A toothed wheel runs along a tree stem and turns an encoder. This shaft carries the wheel and drives the encoder. Distances are from the wheel's middle plane.

- Wheel: 8 mm thick, bore 20 mm, held by four M5 × 16 screws at radius 18 mm, put in from the wheel's outer side.
- Arm: from 13 to 38 mm. It holds two bearings 6003 (17 × 35 × 10 mm), flush with its faces, and a 5 mm spacer between their inner rings.
- A nut M16x1.5, 8 mm high, clamps the inner rings from 38 mm on.
- Encoder hub: bore 8 mm, from 54 to 65 mm, with a set screw at 59 mm.
- Load at the wheel: 0.62 kN across the shaft, with knocks. Speed: 275 rpm.
- 150 a year, outdoors.

All the seats must run true to each other, or the encoder wobbles. They are turned on one piece of tempered 42CrMo4, stepping down from the wheel to the encoder.

The wheel centres on a 20 mm pilot and bears on a flange of 48 × 8 mm. The screws pass 8 mm of wheel and fill the flange's 8 mm of thread, so none stands out towards the arm. A 22 mm collar, 1 mm high, touches only the first bearing's inner ring and keeps the flange off the arm.

The 17 mm seat has a light interference. It ends 3 mm before the arm's far face, in a relief for the thread, so the nut can press the rings together.

The wheel overhangs the first bearing's middle by 18 mm. 0.62 kN there gives 11 N m, or 23 MPa. An 8 mm stub of 12 mm length takes the encoder's hub.

CAD program (CadQuery, mm):

```python
"""Measuring spindle."""

import cadquery as cq

PLAY = 0.06
LIGHT = 0.012
GAUGE_ARM_X = 13
GAUGE_ARM_T = 25
GAUGE_BEARING = (17, 35, 10)  # 6003
WHEEL_T = 8
WHEEL_PILOT = 20
WHEEL_BOLT_R = 18

SPINDLE_NUT_X = GAUGE_ARM_X + GAUGE_ARM_T
# steps (diameter, z) in rising z
SPINDLE = [(WHEEL_PILOT - PLAY, -WHEEL_T / 2), (WHEEL_PILOT - PLAY, WHEEL_T / 2), (48, WHEEL_T / 2), (48, GAUGE_ARM_X - 1), (22, GAUGE_ARM_X - 1), (22, GAUGE_ARM_X),
           (GAUGE_BEARING[0] + LIGHT, GAUGE_ARM_X), (GAUGE_BEARING[0] + LIGHT, SPINDLE_NUT_X - 3), (13.5, SPINDLE_NUT_X - 3), (13.5, SPINDLE_NUT_X), (16, SPINDLE_NUT_X),
           (16, SPINDLE_NUT_X + 14), (8 - LIGHT, SPINDLE_NUT_X + 14), (8 - LIGHT, SPINDLE_NUT_X + 26)]

half_section = [(0, SPINDLE[0][1]), *[(d / 2, z) for d, z in SPINDLE], (0, SPINDLE[-1][1])]

spindle = cq.Workplane("XZ").polyline(half_section).close().revolve(360, (0, 0), (0, 1))

# end chamfers
spindle = spindle.faces("<Z or >Z").edges().chamfer(0.5)

# chamfer at the end of the nut thread
spindle = (
    spindle.edges("%CIRCLE")
    .filter(lambda e: abs(e.Center().z - (SPINDLE_NUT_X + 14)) < 0.01 and e.radius() > 7)
    .chamfer(1)
)

# wheel bolt holes
bolt_holes = (
    cq.Workplane("XY")
    .polarArray(WHEEL_BOLT_R, 0, 360, 4)
    .circle(5 / 2)
    .extrude(GAUGE_ARM_X)
)

result = spindle.cut(bolt_holes)
```
